A two-stage planetary reducer needs the link between its stages: the part that three first-stage planets drive round, and that in turn drives the second sun.

With the first planets' inner face as datum, the second planets begin 3.3 mm further on. Both rows run inside one ring gear whose teeth leave a 23.3 mm clear circle. Neither row may be touched.

The planets turn on 3 mm hardened pins on a 15.6 mm circle, evenly spaced. The second sun comes with a hexagonal shank, 5.06 mm across flats and 2.8 mm long, behind a 6 mm collar 0.3 mm thick.

The reducer's output peaks at 9 N m and the second stage is 4.33:1, so about 2.1 N m passes through here, in both directions. Any looseness shows up as play at the instruments. Two reducers in each arm, eight pieces a year.

The gap between the planet rows allows a flat disc of 2.8 mm. It leaves 0.2 mm to the first planets and 0.3 mm to the second, where the sun's collar sits. At 22 mm across, it clears the ring's teeth by 0.65 mm all round.

The torque is 2.1 N m, or about 90 N on each planet pin. The pins are pressed into reamed holes of 2.98 mm, so they add no play of their own. About 1.7 mm of metal remains outside them.

For the sun I broach a hexagon between 5.04 and 5.05 mm across flats, drawn at 5.045 mm. The shank carries torque by its shape, and a press fit keeps it from rattling when the drive reverses. In a plain 5 mm hexagon the shank would be 0.06 mm larger, which is too much: reckoned as a round fit, it would press at about 1200 MPa, and quenched and tempered 42CrMo4 yields at 750 to 900 MPa. The wider hexagon leaves 0.01 to 0.02 mm of interference and at most about 400 MPa of pressure.

Thin webs and press fits call for strength, hence 42CrMo4. The disc is turned, its pin holes are reamed and the hexagon is broached.

CAD program (build123d, mm):

```python
"""Carrier. The first planets' inner face, the datum, is at z = 3.5; the second planets lie toward +z."""

from math import cos, radians, sin
from types import SimpleNamespace as Sizes
from build123d import *

TIGHT = 0.02
BROACH = 0.045  # hexagon over its nominal size: 5.04 to 5.05 across flats leaves the sun's 5.06 shank 0.01 to 0.02 of interference
PLANETARY = Sizes(module=0.4, sun=18, planet=21, ring=60, face=5, pin=3, pin_angle=15, first=-1.5, second=6.8, barrel=29, flange=41, pcd=34.5, hexagon=5,
                  backlash=0.01, play=0.03)  # of each gear, and of a planet on its pin: 0.45 degrees in all at the output, or 0.6 each way at a tool
UP = Vector(0, 0, 1)
THREE = range(0, 360, 120)
CUT = Mode.SUBTRACT


def polar(r, angle, z=0.0):
    return Vector(r * cos(radians(angle)), r * sin(radians(angle)), z)


def around(pcd, angles, z):
    return [polar(pcd / 2, a, z) for a in angles]


def mouths(points, way):
    """Places at the points, with z out of the face; no way means radially outward."""
    return [Plane(p, z_dir=way or Vector(p.X, p.Y)).location for p in map(Vector, points)]


def drill(points, way, d, depth):
    with Locations(*mouths(points, way)):
        Cylinder(d / 2, depth, align=(Align.CENTER, Align.CENTER, Align.MAX), mode=CUT)


ORBIT = PLANETARY.module * (PLANETARY.sun + PLANETARY.planet)

start, end = PLANETARY.first + PLANETARY.face + 0.2, PLANETARY.second - 0.3
with BuildPart() as p:
    with BuildSketch(Plane.XY.offset(start)):
        Circle(11)
        RegularPolygon((PLANETARY.hexagon + BROACH) / 2, 6, major_radius=False, mode=CUT)
    extrude(amount=end - start)
    drill(around(ORBIT, THREE, end), UP, PLANETARY.pin - TIGHT, end - start)

result = p.part
```
